- Rain hood over the batteries and electronics on top of a flying camera dolly. It comes off by hand for every battery change.
- Datum: the centre of the 40 mm square bar that crosses beneath; heights go up.
- Contents: shelf corners at radius 154 mm, 234 mm up; a switch and knobs at radius 121 mm, up to 253 mm.
- Fixing: two pads on the line square to the bar, 14 mm up at radius 177 mm, leaning inward by 3.5°, each with an M5 thread for a thumb screw and sealing washer.
- Below: a bowl with a 353 mm flange, 2 to 4 mm up. Spray must stay out, but air needs a gap of about 1 mm.
- The bar passes out on both sides.
- Sun, rain, and 9 m/s of airflow. Ten a year.

A deep, light shell at ten a year suits vacuum forming: one plug serves every hood, where an injection tool would not pay. ABS forms easily, and lacquer protects it from sun.

The rim is 360 mm across and the hood 280 mm high. Its wall has 3.5° of draft, which releases the plug and matches the pads. A 26 mm shoulder radius and a crown of 380 mm radius keep the sheet from thinning at a corner and let water run off. A 4 mm sheet draws down to about 2 mm. Inside, the crown clears the switch by nearly 4 mm.

The rim hangs 2 mm below the bar's centre, so it laps past the bowl's flange and leaves a slit of about 1 mm for air. Two notches 41 mm wide straddle the bar and rest on its top, which sets the height. The two 5.5 mm screw holes then meet their threads.

CAD program (CadQuery, mm):

```python
"""Hood; z = 0 is its rim, 2 mm below the bar's centre, and the bar runs along X."""

import math
import cadquery as cq

CLEAR = {3: 3.4, 4: 4.5, 5: 5.5, 6: 6.6}
TUBE = 40
HALF = TUBE / 2
HOOD = (180, 280, 3.5, 380, 26)
SHELL = 2
HOOD_RIM = -2
HOOD_KNOB = 16
POD_KNOBS = (90, 270)
NOTCH = TUBE + 1


def on_arc(centre, radius, angle):
    return centre[0] + radius * math.cos(angle), centre[1] + radius * math.sin(angle)


def dome(shape, inset=0, below=0):
    """A drafted wall, a knuckle and a spherical crown, standing on its rim."""
    rim, height, draft, crown, knuckle = shape
    draft = math.radians(draft)
    slope, lean = math.tan(draft), math.cos(draft)
    foot, centre = rim - knuckle / lean, height - crown
    p = (foot * slope + centre) * lean**2
    z = p + math.sqrt(p**2 - (foot**2 + centre**2 - (crown - knuckle) ** 2) * lean**2)
    r = foot - slope * z
    blend = math.atan2(z - centre, r)
    shoulder, top = ((r, z), knuckle - inset), ((0, centre), crown - inset)
    return (
        cq.Workplane("XZ")
        .moveTo(0, -below)
        .lineTo(rim - inset / lean + below * slope, -below)
        .lineTo(*on_arc(*shoulder, draft))
        .threePointArc(on_arc(*shoulder, (draft + blend) / 2), on_arc(*shoulder, blend))
        .threePointArc(on_arc(*top, (blend + math.pi / 2) / 2), (0, centre + crown - inset))
        .close()
        .revolve(360, (0, 0, 0), (0, 1, 0))
    )


def wall_radius(shape, height, inset=0):
    draft = math.radians(shape[2])
    return shape[0] - height * math.tan(draft) - inset / math.cos(draft)


def knob_seat(shape, height):
    """A point on the outside of a cover's wall, and the way that it faces."""
    draft = math.radians(shape[2])
    point = cq.Vector(wall_radius(shape, height), 0, height)
    return point, cq.Vector(math.cos(draft), 0, math.sin(draft))


notch = HALF - HOOD_RIM

shell = (
    dome(HOOD)
    .cut(dome(HOOD, SHELL, 1))
    .cut(cq.Workplane("XY").box(3 * HOOD[0], NOTCH, 2 * notch))  # straddles its bar
)

point, out = knob_seat(HOOD, HOOD_KNOB)
knob_hole = (
    cq.Workplane(cq.Plane(origin=point + out, xDir=(0, 1, 0), normal=out))
    .circle(CLEAR[5] / 2)
    .extrude(-(SHELL + 2))
)
for bearing in POD_KNOBS:
    shell = shell.cut(knob_hole.rotate((0, 0, 0), (0, 0, 1), bearing))

result = shell
```
